This flexible side piece of a toy rover ties its canopy to a front wheel and to a crest over the tail.

- It carries three connectors. Each fills a hexagonal hole, 10 mm across flats with R2 corners, one corner on its key direction. The flange is 17 mm across flats and grips in a 0.45 mm gap.
- Datum: the canopy connector's centre at mid-sheet, face normal Z, key +X.
- Wheel connector: (56.1, −2.8, −11.3) mm, normal (0.11, −0.54, 0.83), key (0.98, −0.09, −0.19).
- Crest connector: (−48.9, 3.0, −24.5) mm, normal (−0.21, 0.81, 0.55), key (−0.90, 0.06, −0.44).
- The wheel brings 2.3 N, 9 mm outside the sheet.
- A ball link, 48 mm from face to face, sits on the wheel connector's inner face and reaches to the other front wheel's connector. Its ball turns at 20 N mm.
- A 90 N pull must not tear off a connector.
- It is packed flat, at most 170 mm long, and bent by a child's hands indoors.
- 50,000 a year.

Three faces at three angles could be met by a moulding, but this piece must also lie flat in its box. So it is die-cut from 0.5 mm PP synthetic paper, which the connectors pinch by 0.05 mm.

Each connector gets a round lobe 30 mm across, which leaves 6.5 mm of sheet beyond the flange's flats. Both arms are 58 mm long between centres. They leave the middle lobe at −5° and 169°, not in line, because the wheel and the crest lie off one straight line. The blank is 146 mm long.

Each arm takes two bends on slanting lines: the first drops it, and the second turns its end to face its neighbour. The radii run from 9 to 17.5 mm, so the skin strains by at most 0.25/9 = 2.8 %.

The necks are 14 mm wide, so a 90 N pull gives 90/(14 × 0.5) = 12.9 MPa. The crest's hole is turned by 7° from its arm, so that its teeth mesh.

The sheet can't hold the wheel upright alone. The wheel's 2.3 × 9 = 20.7 N mm would curl a neck to a radius of 1500 × (14 × 0.5³/12)/20.7 = 11 mm, with PP at about 1500 MPa. The ball link takes 20 N mm of that before its ball turns, and leaves the sheet 0.7 N mm. So the rover mustn't stand on its front wheels without the link.

The model, in build123d:

```python
"""Right side. The sizes, blanks and bends of the kit's other sheets stand here too, and make_rim draws a wheel's rim: none of them goes into this piece."""

import functools
import math
from typing import NamedTuple
from build123d import *

SHEET = 0.5
KEY = 10.0
KEY_CORNER = 2.0
JOURNAL_D = 8.0
JOURNAL_PLAY = 0.25
LEAD_IN = 0.3
RIM_D, RIM_W, RIM_WALL = 44.0, 8.0, 2.0
BEAD_H, BEAD_W = 0.35, 0.9
BOSS_D, BOSS_W, BOSS_WALL, WEB = 22.0, 7.0, 1.8, 3.0
SPOKES, SPOKE_T, SPOKE_FLANK = 8, 3.6, 25
WINDOW_TIP, WINDOW_W, WINDOW_BOW, WINDOW_CORNER = 11.6, 9.8, 16.0, 0.6
DRAFT = 1.0
LOBE, WAIST, SLOT_W = 15.0, 14.0, 3.0  # slots and their webs are as wide as a steel rule needs
PITCH, LONG_PITCH, LEG_PITCH, STAY_PITCH, YOKE_PITCH = 58.0, 78.0, 47.0, 52.5, 40.0
SIDE_CRANK, SIDE_DROOP, SIDE_KEY, STAY_KEY = 11.0, 5.0, 7.0, 5.7  # a key is the angle of a seat, at which its teeth mesh with its neighbour's
BRACE_PITCH, BRACE_KEY = 68.0, 3.0
HOOD_X, HOOD_Y, HOOD_LAP, HOOD_RIDGE, HOOD_NOTCH, HOOD_KEYS = 28.0, 37.0, 1.0, 28.0, 21.0, (38.3, 140.6)
SHIELD_TAIL, SHIELD_SIDE, SHIELD_KEY = 52.0, 38.7, 80.0
SHIELD_EDGES = (32, 21, -14), (83, 0, 100)  # the webs between these and the slots keep a pulled lobe, with its magnet, on the sheet
SHIELD_SLOTS = (2, 15, 24), (1, 21.2, 24), (-6.5, 27.4, 5.5), (6.5, 27.4, 5.5)
SCREEN_NOSE, SCREEN_SIDE = 69.0, 34.6
SCREEN_NOTCHES = (33, 22, -15), (-24, 16.5, -15)
SCREEN_SLOTS = (10, 3.5, 22), (8.5, 10.5, 21), (-2, 20, 5.5), (9, 20, 5.5)
FORK_STEM, FORK_ARM, FORK_KEY = 25.0, (-9.5, 43.5), 60.0
FORK_NOTCHES = (6, 18.5, -8.5), (-22, 0, -9)  # they leave each arm a neck no narrower than a waist
MOUNT_PITCH = 19.0  # it carries the thruster below the nose
MOUNT_LOBE = 18.0  # behind the thruster: too wide for the small-parts cylinder of EN 71-1
BAND_SIDE, BAND_ENDS = 40.0, ((5, 0, 16), (-16, 0, 14))
BAND_SLOTS = (-5, 3.5, 34), (-4, 10.5, 28)
FLAMES = {  # each starts from its lobe
    "Claw flame": [(14.5, 26.5, -15), (-39.5, 13.5, 39.5), (-28, 47.5, 4), (-25.5, 27.5, -4.5), (-39.5, 21.5, 2.5),
                   (-40.5, 11.5, -4), (-64.5, 10.5, 3.5), (-30, 34, 44), (-16.5, -25.5, -15)],
    "Fan flame": [(14.5, 26.5, -15), (-39, 13, 39), (-24.5, 45.5, 3.5), (-21, 32, -1.5), (-35.5, 30, 3), (-34.5, 20.5, -1.5),
                  (-55.5, 15.5, 3), (-44, 3.5, -1.5), (-46, -3, 2.5), (-22, 39.5, 49.5), (-15.5, -26, -15)],
    "Long flame": [(23.5, 23, -15), (-148.5, 3, 157), (-22.5, 91, 3.5), (-17.5, 44, -1.5), (-26.5, 44.5, 2), (-22, 19.5, -1.5),
                   (-37, 19, 4), (-20.5, 16.5, 20.5), (-22, -11, -7)],
    "Short flame": [(1, 30.5, -15), (-26.5, 41.5, 5), (-25, 9, -6), (-35, -18, 3), (-25.5, -21.5, -1.5), (-21, -27.5, 4)],
    "Spur flame": [(-38, -9, 39.5), (-47.5, 27, 3.5), (-34, 13.5, -2.5), (-50, 5, 2.5), (-42, -2, -1.5), (-75, 6, 2), (-12.5, 83.5, 99)],
}
TUBE_BEND = (90, 3, -90, 11)
REAR_YOKE_BEND = (0, 19, -90, 6.5)
LOOP_BENDS = (0, 28, 49, 10.1), (0, 45.5, 115, 7.5)
BAND_BENDS = (90, 10.5, -180, 6), (-90, 13, -180, 4.5)
SCREEN_NOSE_BENDS, SCREEN_SIDE_BEND = ((0, 22.7, -82, 7), (0, 38.5, 121.7, 6.5)), (103.2, 6.5, -59, 9.7)
STRUT_BENDS = (-58.1, 9.4, -35.2, 9.3), (14.8, 42.8, 11.7, 12.5)
RIGHT_RAIL_BENDS = (130, 10.5, -65, 9), (193.3, 35.5, 23.5, 17.5)
LEFT_RAIL_BENDS = (136, 15, -56, 6), (218.5, 25, 26, 7.5)
AXLE_BEND, AXLE_LAPS = (45, 12.5, -90, 13), ((135, 13.1, 178.6, 4.5), (315, 10.9, 181.5, 6.3))
SHIELD_TAIL_BEND, SHIELD_SIDE_BEND = (0, 19.1, -29.5, 11.5), (101, 13.7, -76.9, 10.5)
HOOD_SIDE_BEND, HOOD_LAPS = (100, 9.2, -76.1, 6.3), ((138.3, 26.8, -91.5, 5.5), (-139.9, 25.2, -97.4, 5))
LEG_BEND = (19.6, 18.1, -17, 40)
LEFT_STAY_BEND, RIGHT_STAY_BEND = (34.1, 9.1, -84, 16.2), (-34.2, 13.3, -83.9, 8.1)
FRONT_YOKE_BEND = (0, 18, -90, 7.5)
BRACE_BENDS = (-12.7, 11.3, -27, 9.6), (-5.4, 41.5, 76.6, 5.9)  # it passes under the front yoke, clear of the thruster
MOUNT_BEND = (0, 8.7, -8, 12)
CONE_STEM_BEND = (0, 5.4, 80.9, 6.7)
CONE_LAPS = ((109.8, 7.9, -75.3, 7.4), (115.4, 20.8, -98.8, 6.9)), ((-108.8, 8.6, -106.6, 6.5), (-117.1, 22.8, -74.6, 6.7))


def toward(angle, length=1.0):
    return Vector(length * math.cos(math.radians(angle)), length * math.sin(math.radians(angle)))


def hexagon(across):
    with BuildSketch() as key:
        RegularPolygon(across / 2, 6, major_radius=False)
        fillet(key.vertices(), KEY_CORNER)
    return key.sketch


def make_rim():
    """Alike on both sides of z = 0."""
    bore, lean = (JOURNAL_D + JOURNAL_PLAY) / 2, math.tan(math.radians(DRAFT))
    inside, edge, boss, end = RIM_D / 2 - RIM_WALL, RIM_W / 2, BOSS_D / 2, BOSS_W / 2
    with BuildSketch() as window:
        with BuildLine():
            tip, left, right = (WINDOW_TIP, 0), (inside, WINDOW_W / 2), (inside, -WINDOW_W / 2)
            RadiusArc(tip, left, WINDOW_BOW)
            Line(left, right)
            RadiusArc(right, tip, WINDOW_BOW)
        make_face()
        Circle(inside - 0.1, mode=Mode.INTERSECT)
        fillet(window.vertices().group_by(Axis.X)[-1], WINDOW_CORNER)
        fillet(window.vertices().sort_by(Axis.X)[0], WINDOW_CORNER)
    with BuildPart() as openings:
        with BuildSketch():
            add(window.sketch)
        extrude(amount=edge, dir=(0, 0, 1), taper=-SPOKE_FLANK)
        mirror(about=Plane.XY)
    with BuildPart() as rim:
        Cylinder(inside + 0.5, SPOKE_T)
        with PolarLocations(0, SPOKES):
            add(openings.part, mode=Mode.SUBTRACT)
        with BuildSketch(Plane.XZ) as section:
            Polygon((inside, 0), (RIM_D / 2 + BEAD_H, 0), (RIM_D / 2 + BEAD_H, BEAD_W / 2 - BEAD_H), (RIM_D / 2, BEAD_W / 2),
                    (RIM_D / 2 - lean * edge, edge), (inside + 0.2, edge), align=None)
            fillet(section.vertices().group_by(Axis.Y)[-1], 0.5)
            Polygon((0, 0), (boss + 0.3, 0), (boss, end), (0, end), align=None)
            fillet(section.vertices().filter_by(lambda v: abs(v.X - boss) < 1e-6), 0.8)
            mirror(about=Plane.XZ)
        revolve(axis=Axis.Z)
        with BuildSketch(Plane.XZ):  # the bearing's bore, and the coring under the hub and its cap
            Polygon((0, 0), (bore, 0), (bore, end - LEAD_IN), (bore + LEAD_IN, end), (0, end), align=None)
            Polygon((bore + BOSS_WALL, end), (bore + BOSS_WALL + 0.2, WEB / 2), (boss - BOSS_WALL - 0.2, WEB / 2), (boss - BOSS_WALL, end), align=None)
            mirror(about=Plane.XZ)
        revolve(axis=Axis.Z, mode=Mode.SUBTRACT)
    return rim.part


class Blank(NamedTuple):
    rounds: list
    seats: list
    slots: list = ()


def mirrored(things):
    """Circles or slots on the other side of the X axis, in the order that an outline meets them."""
    return [(x, -y, size) for x, y, size in reversed(things) if y]


def turned_over(blank):
    return Blank([(x, -y, r) for x, y, r in reversed(blank.rounds)], [(x, -y, -angle) for x, y, angle in blank.seats])


def arm_rounds(pitch, angle=0):
    """A waist, a lobe and a waist, out from a lobe at the origin."""
    hollow = ((pitch / 2) ** 2 + (WAIST / 2) ** 2 - LOBE**2) / (2 * LOBE - WAIST)
    middle, aside = toward(angle, pitch / 2), toward(angle + 90, WAIST / 2 + hollow)
    return [(p.X, p.Y, r) for p, r in ((middle - aside, -hollow), (middle * 2, LOBE), (middle + aside, -hollow))]


def notch(a, b):
    """The half-round hollow between two lobes."""
    return (a[0] + b[0]) / 2, (a[1] + b[1]) / 2, LOBE - math.dist(a[:2], b[:2]) / 2


def strip_blank(pitch, key=0):
    return Blank([(0, 0, LOBE), *arm_rounds(pitch)], [(0, 0, 180), (pitch, 0, key)])


def stay_blank():
    return strip_blank(STAY_PITCH)._replace(seats=[(0, 0, 180 - STAY_KEY), (STAY_PITCH, 0, STAY_KEY)])


def side_blank():
    rail = 180 - SIDE_CRANK
    foot, end = toward(-SIDE_DROOP, PITCH), toward(rail, PITCH)
    rounds = [(0, 0, LOBE), *arm_rounds(PITCH, -SIDE_DROOP), (0, 0, LOBE), *arm_rounds(PITCH, rail)]
    return Blank(rounds, [(0, 0, 0), (foot.X, foot.Y, -SIDE_DROOP), (end.X, end.Y, rail + SIDE_KEY)])


def yoke_blank():
    rounds = [(0, 0, LOBE), *arm_rounds(YOKE_PITCH), (0, 0, LOBE), *arm_rounds(YOKE_PITCH, 180)]
    return Blank(rounds, [(0, 0, 0), (YOKE_PITCH, 0, 0), (-YOKE_PITCH, 0, 180)])


def cross_blank():
    a = PITCH / 2
    seats = [(a, a, 45), (-a, a, 135), (-a, -a, 225), (a, -a, 315)]
    return Blank([c for k in range(4) for c in ((*seats[k][:2], LOBE), notch(seats[k], seats[k - 3]))], seats)


def hood_blank():
    """One front arm is longer, since it laps over the other."""
    rear, front = HOOD_KEYS
    seats = [(HOOD_X, HOOD_Y, rear), (-HOOD_X, HOOD_Y + HOOD_LAP, front), (-HOOD_X, -HOOD_Y, -front), (HOOD_X, -HOOD_Y, -rear)]
    end = HOOD_RIDGE / 2 + HOOD_NOTCH
    hollows = notch(*seats[:2]), (-end, 0, -HOOD_NOTCH), notch(*seats[2:]), (end, 0, -HOOD_NOTCH)
    return Blank([c for seat, hollow in zip(seats, hollows) for c in ((*seat[:2], LOBE), hollow)], seats)


def star_blank(stem, arm, key, notches, slots=()):
    """Three lobes: one on the X axis and one to each side."""
    half = [(stem, 0, LOBE), notches[0], (*arm, LOBE), notches[1]]
    return Blank(half + mirrored(half), [(stem, 0, 0), (*arm, key), (arm[0], -arm[1], -key)], [*slots, *mirrored(slots)])


def mount_blank():
    return Blank([(0, 0, LOBE), (MOUNT_PITCH, 0, MOUNT_LOBE)], [(0, 0, 180), (MOUNT_PITCH, 0, 0)])


def band_blank():
    front, back = BAND_ENDS
    return Blank([front, (0, BAND_SIDE, LOBE), back, (0, -BAND_SIDE, LOBE)], [(0, BAND_SIDE, 90), (0, -BAND_SIDE, -90)], [*BAND_SLOTS, *mirrored(BAND_SLOTS)])


def belt(rounds):
    """For each circle of an outline: its centre, its radius, the angle at which the belt meets it, and the angle that it wraps."""
    leaves = []
    for (x0, y0, r0), (x1, y1, r1) in zip(rounds, rounds[1:] + rounds[:1]):
        lean = max(-1, min(1, round((r0 - r1) / math.hypot(x1 - x0, y1 - y0), 9)))
        leaves.append(math.degrees(math.atan2(y1 - y0, x1 - x0) - math.acos(lean)))
    return [(Vector(x, y), r, leaves[k - 1], (leaves[k] - leaves[k - 1]) % math.copysign(360, r)) for k, (x, y, r) in enumerate(rounds)]


def flat(blank):
    arcs = [[centre + toward(start + share * wrap, r) for share in (0, 0.5, 1)] for centre, r, start, wrap in belt(blank.rounds)]
    key = hexagon(KEY)
    with BuildSketch() as sketch:
        with BuildLine():
            for before, arc in zip(arcs[-1:] + arcs, arcs):
                if (arc[0] - before[2]).length > 1e-6:
                    Line(before[2], arc[0])
                ThreePointArc(*arc)
        make_face()
        for x, y, angle in blank.seats:
            with Locations((x, y)):
                add(key, rotation=angle, mode=Mode.SUBTRACT)
        for x, y, length in blank.slots:
            with Locations((x, y)):
                SlotOverall(length, SLOT_W, mode=Mode.SUBTRACT)
    face = sketch.face()
    return face if face.normal_at().Z > 0 else -face


def flipped(bends, about=0):
    """The same bends mirrored about a line through the origin."""
    return tuple((2 * about - heading, *rest) for heading, *rest in bends)


def bend_width(bend):
    return math.radians(abs(bend[2])) * bend[3]


def bend_move(bend, share=1.0):
    """Carries what lies beyond that share of a bend from the flat to its place."""
    heading, start, angle, radius = bend
    axis = Rot(0, 0, heading) * Pos(start, 0, math.copysign(radius, angle))
    return axis * Rot(0, -angle * share, 0) * Pos(-bend_width(bend) * share, 0, 0) * axis.inverse()


def carried(bends):
    return functools.reduce(lambda place, bend: place * bend_move(bend), bends, Location())


def parted(face, heading, start):
    """The parts of a flat face before and beyond a line."""
    field = Rot(0, 0, heading) * Pos(start + 200, 0) * Face.make_rect(400, 400)
    return face.cut(field).faces(), [f for part in face.intersect(field) for f in part.faces()]


def facets(blank, arms):
    """The blank cut up along its bends: the faces that stay flat and those that lie in a bend, each with the bends that lead to it."""
    flats, zones = [(flat(blank), ())], []
    for (x, y, angle), bends in zip(blank.seats, arms):
        tip = Vector(x, y) + toward(angle, LOBE - 2)
        for k, bend in enumerate(bends):
            face, done = next(facet for facet in flats if facet[0].is_inside(tip))
            if len(done) == k:
                arm = next(f for f in parted(face, *bend[:2])[1] if f.is_inside(tip))
                zone, beyond = parted(arm, bend[0], bend[1] + bend_width(bend))
                flats.remove((face, done))
                flats += [(f, done) for f in face.cut(arm).faces()] + [(f, (*done, bend)) for f in beyond]
                zones += [(f, (*done, bend)) for f in zone]
    return flats, zones


def wrapped(face, bend):
    """The sheet of a flat face that lies in a bend, laid round the bend's cylinder."""
    heading, start, angle, radius = bend

    def lay(point):
        share = (point.dot(toward(heading)) - start) / bend_width(bend)
        return (bend_move(bend, share) * Pos(point.X, point.Y, -SHEET / 2)).position

    def rim(wire):
        edges = []
        for edge in wire.edges():
            if edge.geom_type == GeomType.LINE and abs((edge % 0).dot(toward(heading))) < 1e-6:
                edges.append(Edge.make_line(lay(edge @ 0), lay(edge @ 1)))
            else:
                steps = 8 + int(2 * edge.length)
                edges.append(Edge.make_spline([lay(edge @ (k / steps)) for k in range(steps + 1)]))
        return Wire(edges)

    arc = Edge.make_three_point_arc(*[lay(toward(heading, start + f * bend_width(bend)) + toward(heading + 90, -100)) for f in (-0.1, 0.5, 1.1)])
    drum = Face.extrude(arc, toward(heading + 90, 200))
    laid = drum.cut(drum.make_holes([rim(face.outer_wire())])).face()
    if face.inner_wires():
        laid = laid.make_holes([rim(wire) for wire in face.inner_wires()])
    up = bend_move(bend, 0.5).z_axis.direction
    return Solid.thicken(laid, math.copysign(SHEET, drum.normal_at(arc @ 0.5).dot(up)))


SHEETS = {
    "Tube cross": (cross_blank(), [[TUBE_BEND]] * 2 + [flipped([TUBE_BEND])] * 2),
    "Rear yoke": (yoke_blank(), [[], [REAR_YOKE_BEND], flipped([REAR_YOKE_BEND], 90)]),
    "Tail loop": (strip_blank(LONG_PITCH), [[], LOOP_BENDS]),
    "Tail band": (band_blank(), [BAND_BENDS[:1], BAND_BENDS[1:]]),
    "Screen": (star_blank(SCREEN_NOSE, (0, SCREEN_SIDE), 90, SCREEN_NOTCHES, SCREEN_SLOTS), [SCREEN_NOSE_BENDS, [SCREEN_SIDE_BEND], flipped([SCREEN_SIDE_BEND])]),
    "Right side": (side_blank(), [[], STRUT_BENDS, RIGHT_RAIL_BENDS]),
    "Left side": (turned_over(side_blank()), [[], flipped(STRUT_BENDS), flipped(LEFT_RAIL_BENDS)]),
    "Axle cross": (cross_blank(), [[AXLE_BEND], AXLE_LAPS[:1], flipped([AXLE_BEND], 135), AXLE_LAPS[1:]]),
    "Shield": (star_blank(SHIELD_TAIL, (0, SHIELD_SIDE), SHIELD_KEY, SHIELD_EDGES, SHIELD_SLOTS), [[SHIELD_TAIL_BEND], [SHIELD_SIDE_BEND], flipped([SHIELD_SIDE_BEND])]),
    "Hood": (hood_blank(), [[HOOD_SIDE_BEND], [HOOD_SIDE_BEND, HOOD_LAPS[0]], [*flipped([HOOD_SIDE_BEND]), HOOD_LAPS[1]], flipped([HOOD_SIDE_BEND])]),
    "Left leg": (strip_blank(LEG_PITCH), [[], [LEG_BEND]]),
    "Right leg": (strip_blank(LEG_PITCH), [[], flipped([LEG_BEND])]),
    "Left stay": (stay_blank(), [[], [LEFT_STAY_BEND]]),
    "Right stay": (turned_over(stay_blank()), [[], [RIGHT_STAY_BEND]]),
    "Front yoke": (yoke_blank(), [[], [FRONT_YOKE_BEND], flipped([FRONT_YOKE_BEND], 90)]),
    "Brace": (strip_blank(BRACE_PITCH, BRACE_KEY), [[], BRACE_BENDS]),
    "Thruster mount": (mount_blank(), [[], [MOUNT_BEND]]),
    "Nose cone": (star_blank(FORK_STEM, FORK_ARM, FORK_KEY, FORK_NOTCHES), [[CONE_STEM_BEND], *CONE_LAPS]),
    **{name: (Blank([(0, 0, LOBE), *rounds], [(0, 0, 0)]), [[]]) for name, rounds in FLAMES.items()},
}
SHEETS["Green fan flame"] = SHEETS["Fan flame"]
rim = make_rim()
name = "Right side"

flats, zones = facets(*SHEETS[name])
parts = [carried(bends) * Pos(0, 0, -SHEET / 2) * Solid.extrude(face, (0, 0, SHEET)) for face, bends in flats]
parts += [carried(bends[:-1]) * wrapped(face, bends[-1]) for face, bends in zones]
with BuildPart() as sheet:
    add(parts)

result = sheet.part
```
